This is the pressure shell of a self-closing water valve clamped between two DN200 PN16 pipe flanges. Datum: centre of the inlet face, z downstream, y along the hinge.

- Flanges 89 mm apart, raised faces 266 mm; the studs leave a 275 mm circle.
- Rubber seat moulded in: 216 mm outside, floor z = 31, ledge z = 33; two D openings, radius 95, flats at x = ±14, corners 7.
- Two half discs sweep 209 mm behind the seat.
- Pins along y at z = 56 and 76, in pressed bushes 12.03 × 11.5 mm running outward from |y| = 112. Washers of 20 mm bear there round the hinge pin (z = 56).
- Four M14 × 1.25 plugs, 9 mm long, with 19 × 2.5 collars seating at |y| = 133 over 14.5 × 1.5 O-rings; none may stand proud.
- Passage at least 55% of a 200 mm bore.
- Shell test 24 bar; each disc pushes 22.7 kN upstream.
- Flow direction visible.
- Water to 80 °C; at most 12.5 kg; low cost; 3,000 a year.

The discs' push settles the material. The bar between the ports carries about 30 kN with the pressure on its own strip, and sees some 190 to 220 MPa. Grey iron is too brittle for that and stainless too dear, so I sand cast ductile iron and coat it with epoxy powder.

The throat is 182 mm and the rib 36 mm wide at the ledge, which leaves 62% of the pipe open. The rib narrows to 14 mm at the inlet. The chamber is turned to 222 mm, clear of the discs' 209.

Rims of 272 mm pass inside the studs. Between them the waist drops to 246 mm, which saves about 4.5 kg and leaves a 12 mm wall: 22 MPa at 24 bar. Two bosses 40 mm wide stay at full height for the pin bores. One slot-shaped spot face per boss, 3 mm deep, sinks both plug collars. Flats at |y| = 112 give the washers a square wall. Three grooves in each face grip the gasket, and a cast arrow shows the flow.

The model, in FreeCAD:

```python
"""Body."""

import math

import FreeCAD as App
import Part
from FreeCAD import Vector

SIDES = (1, -1)
DRAFT = 2
SLOPE = math.tan(math.radians(DRAFT))
LENGTH = 89  # face to face, ISO 5752
RIM_R = 136  # centres inside the twelve M20 studs of EN 1092 DN200 PN16 flanges
RIM_T = 10
RIM_TAPER = 2  # by so much the rims thicken toward the waist
RIM_CHAMFER = 1
WAIST_R = 123
WAIST_FILLET = 8
GROOVE_RADII = (121, 126, 131)  # under the flange gaskets
GROOVE_R = 2
GROOVE_DEPTH = 0.7
MOUTH_R = 115
CONE_Z = 26
THROAT_R = 91
LEDGE_Z = 33
CHAMBER_R = 111
RIB_NOSE_W = 14
RIB_SHOULDER_W = 29
RIB_SHOULDER_Z = 9.5
RIB_W = 36
BLEND_R = 12  # along the rib's shoulders
THROAT_BLEND_R = 4  # where cone meets throat
CAST_FILLET = 3
BOSS_W = 40
BOSS_FILLET = 4
ARROW_ANGLE = -16.5
ARROW_L, ARROW_W, ARROW_H = 40, 8, 2
ARROW_HEAD_L, ARROW_HEAD_W = 12, 17
BODY_STOCK = 3
PARTING_Z = LEDGE_Z + BODY_STOCK
HINGE_Z = LENGTH - 33
STOP_OFFSET = 20
STOP_Z = HINGE_Z + STOP_OFFSET
PIN_LEVELS = (HINGE_Z, STOP_Z)
FLAT_Y = 112  # thrust faces in the chamber wall
FLAT_W, FLAT_R, FLAT_Z = 22, 7, HINGE_Z - 12
PLUG_D = 14
PLUG_L = 9
COLLAR_D = 19
PLUG_Y = RIM_R - 3  # spot face: the collar seats on it and sets both the pin's end play and the O-ring's squeeze
SPOT_W = COLLAR_D + 1
TAP_DEPTH = PLUG_L + 2
TAP_HOLE_D, TAP_HOLE_DEPTH = 12.8, TAP_DEPTH + 2  # reamer and bush pass through it
BORE_D, BORE_CHAMFER = 12, 0.5  # reamed H7 and masked; the epoxy runs down the chamfer to the bush
SINK_D, SINK_ANGLE = PLUG_D + 0.6, 60  # clears the run-out of the plug's thread
PIN_L = 2 * (PLUG_Y - PLUG_L) - 1
BUSH_L = PIN_L / 2 - FLAT_Y
ORING_BORE, ORING_CORD = 14.5, 1.5
RECESS_D, RECESS_DEPTH = ORING_BORE + 2 * ORING_CORD, 1.15
SEAT_R = 108
SEAT_LAND = 4  # coated ledge round each port, on which the mould closes wherever the cast edge falls
SEAT_DEPTH = 2
ORIGIN, UP = Vector(0, 0, 0), Vector(0, 0, 1)
SEAM_ANGLE = 89  # seams of turned faces end up inside the rib and the thrust faces, just off their middle


def mirrored(half):
    """A closed outline from its half at x > 0."""
    return [*half, *[(-x, y) for x, y in reversed(half) if x]]


def closed(points):
    """A closed polygon through the points."""
    return Part.makePolygon([*points, points[0]])


def upright(shape):
    """The vertical edges of a shape."""
    return [e for e in shape.Edges if abs(e.Vertexes[0].Z - e.Vertexes[-1].Z) > 0.1]


def turn(outline):
    """A solid turned about Z from corners (r, z) or, if rounded, (r, z, fillet)."""
    corners = [Vector(c[0], 0, c[1]) for c in outline]
    bends = []
    for i, corner in enumerate(corners):
        if len(outline[i]) == 2:
            bends.append((corner,))
            continue
        radius = outline[i][2]
        before = corners[i - 1] - corner
        after = corners[(i + 1) % len(corners)] - corner
        half_angle = before.getAngle(after) / 2
        before.normalize()
        after.normalize()
        middle = before + after
        middle.normalize()
        reach = radius / math.tan(half_angle)
        bends.append((
            corner + before * reach,
            corner + middle * (radius / math.sin(half_angle) - radius),
            corner + after * reach,
        ))
    edges = []
    for i, bend in enumerate(bends):
        edges.append(Part.LineSegment(bends[i - 1][-1], bend[0]).toShape())
        if len(bend) == 3:
            edges.append(Part.Arc(*bend).toShape())
    return Part.Face(Part.Wire(edges)).revolve(ORIGIN, UP, 360).rotated(ORIGIN, UP, SEAM_ANGLE)


def port(grown):
    """One port at the ledge, grown all round, as deep as the seat groove."""
    half = Part.makeCylinder(THROAT_R + grown, SEAT_DEPTH, Vector(0, 0, LEDGE_Z - SEAT_DEPTH)).common(
        Part.makeBox(RIM_R, 2 * RIM_R, LENGTH, Vector(grown - RIB_W / 2 - RIM_R, -RIM_R, 0))
    )
    return half.makeFillet(CAST_FILLET + grown, upright(half))


def arrow_outline(inset):
    """The flow arrow's outline, moved inward all round with sharp corners."""
    tail, tip = (LENGTH - ARROW_L) / 2 + inset, (LENGTH + ARROW_L) / 2
    barb = tip - ARROW_HEAD_L + inset
    half_angle = math.atan2(ARROW_HEAD_W / 2, ARROW_HEAD_L)
    tip -= inset / math.sin(half_angle)
    return mirrored([
        (ARROW_W / 2 - inset, tail), (ARROW_W / 2 - inset, barb),
        ((tip - barb) * math.tan(half_angle), barb), (0, tip),
    ])


def body_casting():
    """The body as it leaves the sand, with stock on faces, rims, chamber and ledge."""
    low, high, ledge = -BODY_STOCK, LENGTH + BODY_STOCK, PARTING_Z
    rim, chamber = RIM_R + BODY_STOCK, CHAMBER_R - BODY_STOCK
    taper = LENGTH / 2 * SLOPE
    throat = THROAT_R + (LEDGE_Z - CONE_Z) * SLOPE
    mouth = MOUTH_R + (MOUTH_R - throat) * BODY_STOCK / CONE_Z
    nose = RIB_NOSE_W - (RIB_SHOULDER_W - RIB_NOSE_W) * BODY_STOCK / RIB_SHOULDER_Z
    rib_w = RIB_W + (RIB_W - RIB_SHOULDER_W) * BODY_STOCK / (LEDGE_Z - RIB_SHOULDER_Z)

    casting = turn([
        (mouth, low), (rim, low), (rim + taper, ledge), (rim, high), (chamber, high), (chamber - taper, ledge),
        (THROAT_R - BODY_STOCK * SLOPE, ledge), (throat, CONE_Z, THROAT_BLEND_R),
    ])

    # rib
    outline = mirrored([(nose / 2, low), (RIB_SHOULDER_W / 2, RIB_SHOULDER_Z), (rib_w / 2, ledge)])
    rib = Part.Face(closed([Vector(x, WAIST_R, z) for x, z in outline])).extrude(Vector(0, -2 * WAIST_R, 0))
    shoulders = [
        e for e in rib.Edges
        if abs(e.CenterOfMass.y) < 0.1 and abs(e.CenterOfMass.z - RIB_SHOULDER_Z) < 0.1
    ]
    rib = rib.makeFillet(BLEND_R, shoulders)
    casting = casting.fuse(rib).removeSplitter()
    roots = [
        e for e in casting.Edges
        if THROAT_R - RIB_W / 2 < abs(e.CenterOfMass.y) < WAIST_R
        and low + 0.1 < e.CenterOfMass.z < ledge - 0.1
    ]
    casting = casting.makeFillet(CAST_FILLET, roots)

    # waist: a hollow on each side of the pin bosses
    depth = RIM_R - WAIST_R
    inner = LENGTH / 2 - RIM_T - RIM_TAPER
    outer = LENGTH / 2 - RIM_T + RIM_TAPER
    hollow = turn([
        (WAIST_R, LENGTH / 2 - inner, WAIST_FILLET), (RIM_R + depth, LENGTH / 2 - outer),
        (RIM_R + depth, LENGTH / 2 + outer), (WAIST_R, LENGTH / 2 + inner, WAIST_FILLET),
    ]).common(
        Part.makeBox(2 * RIM_R, 4 * RIM_R, LENGTH, Vector(-BOSS_W / 2 - 2 * RIM_R, -2 * RIM_R, 0))
    )
    ends = [
        e for e in hollow.Edges
        if e.CenterOfMass.x > -BOSS_W / 2 - 0.1 and not isinstance(e.Curve, Part.Line)
    ]
    hollow = hollow.makeFillet(BOSS_FILLET, ends)
    casting = casting.cut(hollow).cut(hollow.rotated(ORIGIN, UP, 180))

    # flow arrow
    height = ARROW_H + 0.5
    foot = closed([Vector(WAIST_R - 0.5, y, z) for y, z in arrow_outline(0)])
    top = closed([
        Vector(WAIST_R - 0.5 + height, y, z)
        for y, z in arrow_outline(height * math.tan(math.radians(25)))
    ])
    arrow = Part.makeLoft([foot, top], True, True).rotated(ORIGIN, UP, ARROW_ANGLE)
    return casting.fuse(arrow)


# machined faces, rims, grooves, chamber and ledge
turned = turn([
    (0, 0), (RIM_R - RIM_CHAMFER, 0), (RIM_R, RIM_CHAMFER),
    (RIM_R, LENGTH - RIM_CHAMFER), (RIM_R - RIM_CHAMFER, LENGTH),
    (CHAMBER_R + RIM_CHAMFER, LENGTH), (CHAMBER_R, LENGTH - RIM_CHAMFER),
    (CHAMBER_R, LEDGE_Z), (0, LEDGE_Z),
])
for r in GROOVE_RADII:
    for z in (GROOVE_DEPTH - GROOVE_R, LENGTH + GROOVE_R - GROOVE_DEPTH):
        turned = turned.cut(Part.makeTorus(r, GROOVE_R, Vector(0, 0, z)))
body = body_casting().common(turned)

# thrust faces
flats = Part.makeBox(
    FLAT_W + 2 * FLAT_R, 2 * FLAT_Y, LENGTH, Vector(-FLAT_W / 2 - FLAT_R, -FLAT_Y, FLAT_Z)
)
body = body.cut(flats.makeFillet(FLAT_R, upright(flats)))

# seat groove
land = port(SEAT_LAND)
groove = Part.makeCylinder(SEAT_R, SEAT_DEPTH, Vector(0, 0, LEDGE_Z - SEAT_DEPTH))
body = body.cut(groove.cut(land).cut(land.rotated(ORIGIN, UP, 180)))

# one spot face for both plugs of a boss
for side in SIDES:
    y, r = side * PLUG_Y, SPOT_W / 2
    slot = Part.Wire([
        Part.Arc(Vector(-r, y, HINGE_Z), Vector(0, y, HINGE_Z - r), Vector(r, y, HINGE_Z)).toShape(),
        Part.LineSegment(Vector(r, y, HINGE_Z), Vector(r, y, STOP_Z)).toShape(),
        Part.Arc(Vector(r, y, STOP_Z), Vector(0, y, STOP_Z + r), Vector(-r, y, STOP_Z)).toShape(),
        Part.LineSegment(Vector(-r, y, STOP_Z), Vector(-r, y, HINGE_Z)).toShape(),
    ])
    body = body.cut(Part.Face(slot).extrude(Vector(0, side * RIM_T, 0)))

# pin bores, each end with a recess for the O-ring, a thread and a seat for the bush
sink_depth = (SINK_D - TAP_HOLE_D) / 2 / math.tan(math.radians(SINK_ANGLE / 2))
for side in SIDES:
    inward, outward = Vector(0, -side, 0), Vector(0, side, 0)
    for z in PIN_LEVELS:
        spot = Vector(0, side * PLUG_Y, z)
        recess = Vector(0, side * (PLUG_Y - RECESS_DEPTH), z)
        flat = Vector(0, side * FLAT_Y, z)
        for tool in (
            Part.makeCylinder(RECESS_D / 2, RECESS_DEPTH, spot, inward),
            Part.makeCylinder(PLUG_D / 2, TAP_DEPTH, spot, inward),
            Part.makeCone(SINK_D / 2, TAP_HOLE_D / 2, sink_depth, recess, inward),
            Part.makeCylinder(TAP_HOLE_D / 2, TAP_HOLE_DEPTH, spot, inward),
            Part.makeCylinder(BORE_D / 2, BUSH_L, flat, outward),
            Part.makeCone(BORE_D / 2 + BORE_CHAMFER, BORE_D / 2, BORE_CHAMFER, flat, outward),
        ):
            body = body.cut(tool)

result = body.removeSplitter()
Part.show(result)
```
